The core carries ten magnets on the shaft of a small servo motor and closes their magnetic circuit. It goes on from the rear, over a shaft seat of 16.03 mm, up to a 20 mm collar; 41 mm behind that collar is free. The magnets are arcs with an inner radius of 12 mm, 2.7 mm thick, 33° wide and 29.9 mm long, bonded on and wrapped with 0.3 mm of cord. They must lie in the middle of a 30.1 mm stator stack with a 31 mm bore, which starts 3 mm behind the collar. The rotor turns at up to 8,000 rpm with 2.27 N m at the peak, and has to be balanced once complete. Yearly need: 3,000.

Because the main field stands still in the core, it can be solid steel; the coils' harmonics heat it a little, which I accept. Free-cutting steel turns quickly from bar, and bore and magnet seat are cut in one chucking, so they run true to each other.

The bore is 16.00 mm, a 0.03 mm press fit. That gives about 107 MPa of pressure and, over 36.1 mm, well over 100 N m of grip, so no key is needed. A 0.5 mm chamfer at the front leads it onto the shaft.

The magnet seat is 24 mm across. Its 4 mm wall carries half a magnet's flux, from about 3.8 mm of arc, at roughly the magnet's own flux density.

At each end stands a collar 29 mm across and 3 mm long. The two place the magnets along the shaft with 0.2 mm of play and give metal to drill for balance. They leak a little flux at the magnets' ends, which I accept.

CAD program (CadQuery, mm):

```python
"""Rotor core. The collars locate the magnets and are drilled to balance the rotor."""

import cadquery as cq

LEAD_IN = 0.5
SHEETS = 86
SHEET_T = 0.35
STACK = round(SHEETS * SHEET_T, 2)
CORE_D, CORE_BORE, CORE_COLLAR_D, CORE_COLLAR_L = 24, 16, 29, 3
CORE_L = STACK + 2 * CORE_COLLAR_L


def turned(points):
    """Half section through (radius, z) points, to revolve about z."""
    return cq.Workplane("XZ").polyline(points).close()


bore, seat, collar = CORE_BORE / 2, CORE_D / 2, CORE_COLLAR_D / 2
core = turned([(bore, LEAD_IN), (bore + LEAD_IN, 0), (collar, 0), (collar, CORE_COLLAR_L), (seat, CORE_COLLAR_L), (seat, CORE_L - CORE_COLLAR_L),
               (collar, CORE_L - CORE_COLLAR_L), (collar, CORE_L), (bore, CORE_L)]).revolve(360, (0, 0, 0), (0, 1, 0))

result = core
```
